In a drone's outer-rotor motor, this part joins the steel magnet ring to the shaft. Heights are from the top of the shaft's 44 mm flange, on which it sits. The shaft goes on up at 14.04 mm diameter, and a propeller hub sits at +12 mm, held by four M6 screws on a 31 mm circle that reach down into the flange. The magnet ring, 140 mm outside and 135 mm inside, ends at -3 mm; the magnets inside it, 3 mm thick, end at -10 mm. The fixed stator, 128 mm across, ends at -10 mm; its windings rise to -5 mm within 123 mm. Peak torque is 36 N m, top speed 3000 rpm, and cooling air must get through. Some motors hang upside down, so bearing play can bring rotor and stator closer. Outdoors, down to -20 °C; 240 a year.

Torque comes in at the rim and leaves at the middle, so the shape is a thin disc with a thick boss. The web is 3 mm. Twelve slots of 18 x 5 mm let air through, and the metal left between them carries 36 N m at under 2 MPa.

The boss fills the 12 mm between flange and hub, so the four screws clamp it solid. Its 14 mm bore is a press fit on the shaft.

At the rim a spigot 6.5 mm long enters the magnet ring. Aluminium shrinks more than steel in frost and would loosen a press fit, so it is bonded, with two 3 mm pins as a safeguard. The bond sees about 0.2 MPa from the torque. Frost pulls harder: at -20 °C the bell shrinks about 0.03 mm more in radius than the ring, and drawing the 2.5 mm steel in by that much takes about 3 MPa, still well within what a toughened epoxy holds.

The spigot ends only 0.5 mm above the stator and is 128 mm inside, the same as the stator's outside. A 1 mm chamfer at its foot lets a centred rotor sink 1.5 mm before they touch.

It is turned from 6061, with bore and spigot cut in one clamping to keep them true; vents and holes are milled and drilled.

The part in FreeCAD (millimetres):

```python
"""Motor bell. The top of the shaft's flange, from which the brief counts heights, lies at z = 103."""

import FreeCAD as App
import Part
from FreeCAD import Vector

X = Vector(1, 0, 0)
Z = Vector(0, 0, 1)
BOTH = (1, -1)
CLEAR = {3: 3.4, 4: 4.5, 5: 5.5, 6: 6.6, 8: 9}
DOWEL_HOLE = 3.1
MOTOR_D = 140
YOKE_BORE = 135
YOKE_Z = (49, 100)
BELL_WEB, BELL_BOSS, BELL_TOP, BELL_SPIGOT, BELL_INSIDE = (103, 106), 52, 115, 6.5, 128
BELL_CHAMFER = 1  # inside the spigot's foot, clears the stator's tooth tips
VENT_R, VENT, VENT_COUNT = 58, (18, 5), 12
SHAFT_SEAT = 14
HUB_SCREW_R = 15.5


def plain(at, along, d, depth):
    return Part.makeCylinder(d / 2, depth, at, along)


def turned(outline):
    """The half section of a turned piece, from (radius, z) corners."""
    points = [Vector(r, 0, z) for r, z in outline]
    return Part.Face(Part.makePolygon(points + points[:1]))


def around(points, count, start=0):
    """The points, repeated round the z axis."""
    return [App.Rotation(Z, start + 360 / count * k).multVec(p) for k in range(count) for p in points]


HUB_SCREWS = around([Vector(HUB_SCREW_R, 0, 0)], 4, 45)
BELL_FOOT, BELL_SPIGOT_R = YOKE_Z[1] - BELL_SPIGOT, YOKE_BORE / 2 - 0.02  # bonded and pinned in the yoke: frost would loosen a press fit
YOKE_PIN_L = (MOTOR_D - BELL_INSIDE) // 2
YOKE_PIN_HOLES = [plain(Vector(s * MOTOR_D / 2, 0, YOKE_Z[1] - BELL_SPIGOT / 2), X * -s, DOWEL_HOLE, YOKE_PIN_L + 0.1) for s in BOTH]
BELL_SPIGOT_LINE = [(BELL_SPIGOT_R - 0.5, BELL_FOOT), (BELL_SPIGOT_R, BELL_FOOT + 0.8), (BELL_SPIGOT_R, YOKE_Z[1]), (MOTOR_D / 2, YOKE_Z[1])]
BELL_CROWN = [(BELL_BOSS / 2, BELL_TOP), (BELL_BOSS / 2 + 6, BELL_WEB[1]), (MOTOR_D / 2 - 6, BELL_WEB[1]), (MOTOR_D / 2, BELL_WEB[0])]
BELL_HOLLOW = [(BELL_INSIDE / 2 + BELL_CHAMFER, BELL_FOOT), (BELL_INSIDE / 2, BELL_FOOT + BELL_CHAMFER), (BELL_INSIDE / 2, BELL_WEB[0] - 2), (BELL_INSIDE / 2 - 2, BELL_WEB[0]),
               (SHAFT_SEAT / 2 + 0.5, BELL_WEB[0]), (SHAFT_SEAT / 2, BELL_WEB[0] + 0.5), (SHAFT_SEAT / 2, BELL_TOP)]
BELL_HOLES = [plain(p + Z * BELL_TOP, Z * -1, CLEAR[6], BELL_TOP - BELL_WEB[0]) for p in HUB_SCREWS]


def bell_vent():
    length, width = VENT
    r, y, z = width / 2, (length - width) / 2, BELL_WEB[0]
    a, b = Vector(VENT_R + r, -y, z), Vector(VENT_R + r, y, z)
    c, d = Vector(VENT_R - r, y, z), Vector(VENT_R - r, -y, z)
    vent = Part.Wire([
        Part.LineSegment(a, b).toShape(),
        Part.Arc(b, Vector(VENT_R, length / 2, z), c).toShape(),
        Part.LineSegment(c, d).toShape(),
        Part.Arc(d, Vector(VENT_R, -length / 2, z), a).toShape(),
    ])
    return Part.Face(vent).extrude(Z * (BELL_WEB[1] - BELL_WEB[0]))


bell = turned([*BELL_SPIGOT_LINE, *reversed(BELL_CROWN), *reversed(BELL_HOLLOW)]).revolve(Vector(0, 0, 0), Z, 360)
vents = [bell_vent().rotated(Vector(0, 0, 0), Z, 360 / VENT_COUNT * k) for k in range(VENT_COUNT)]
bell = bell.cut([*vents, *BELL_HOLES, *YOKE_PIN_HOLES])

result = bell
Part.show(result)
```
